Two ball bearings carry a 12.005 mm output shaft, and their inner rings need a distance piece between them.

The inner rings are 15.8 mm across at their shoulders, and the seals begin just outside that. The outer rings are already held 8.00 mm apart by a ring with a 21 mm bore. To run without play, the pair needs its inner rings 0.04 mm closer together than its outer ones. A shim and a circlip then close the inner rings on your part.

It turns with the shaft at up to 250 rpm and carries only the axial clamp. The 200 N belt pull goes through the bearings. The space is closed, dry and indoors. One goes in each unit, 5,000 a year.

Length is what matters here: 8.00 − 0.04 = 7.96 mm, with both faces parallel. A longer piece would leave play in the pair, and a shorter one would load the balls more.

The 12.1 mm bore slides over the shaft with about 0.1 mm of clearance, because the bearings do the centring. The outside is 15.5 mm, so the spacer bears on the inner rings and stays off the seals. That leaves a 1.7 mm wall with about 74 mm² of section, ample for a clamp load. All edges have 0.2 mm chamfers, so no burr can hold a ring off its face.

Free-cutting steel turned from tube suits a plain ring, and it needs no hardening since nothing slides on it.

The model, in FreeCAD:

```python
"""Inner spacer."""

import FreeCAD as App
import Part
from FreeCAD import Vector

SHAFT_D = 12
SPACER_L = 8
PRELOAD = 0.04  # the inner spacer is so much shorter, which takes the play out of the pair, back to back
COLLAR_D = 15.5


def section(*points):
    """Half a lengthwise section through (diameter, z) points, to be revolved."""
    half = [Vector(d / 2, 0, z) for d, z in points]
    return Part.Face(Part.makePolygon(half + half[:1]))


def wall(d, z0, z1, front=0, rear=0):
    """A diameter from z0 to z1 with chamfered ends; a bore's chamfers are negative."""
    return ([(d - 2 * front, z0)] if front else []) + [(d, z0 + abs(front)), (d, z1 - abs(rear))] + ([(d - 2 * rear, z1)] if rear else [])


def ring(outside, inside, length, edge=0):
    """The section of a plain ring."""
    return section(*wall(outside, 0, length, edge, edge), *wall(inside, 0, length, -edge, -edge)[::-1])


INNER_SPACER = (COLLAR_D, SHAFT_D + 0.1, SPACER_L - PRELOAD)

spacer = ring(*INNER_SPACER, 0.2).revolve(Vector(0, 0, 0), Vector(0, 0, 1), 360)

result = spacer
Part.show(result)
```
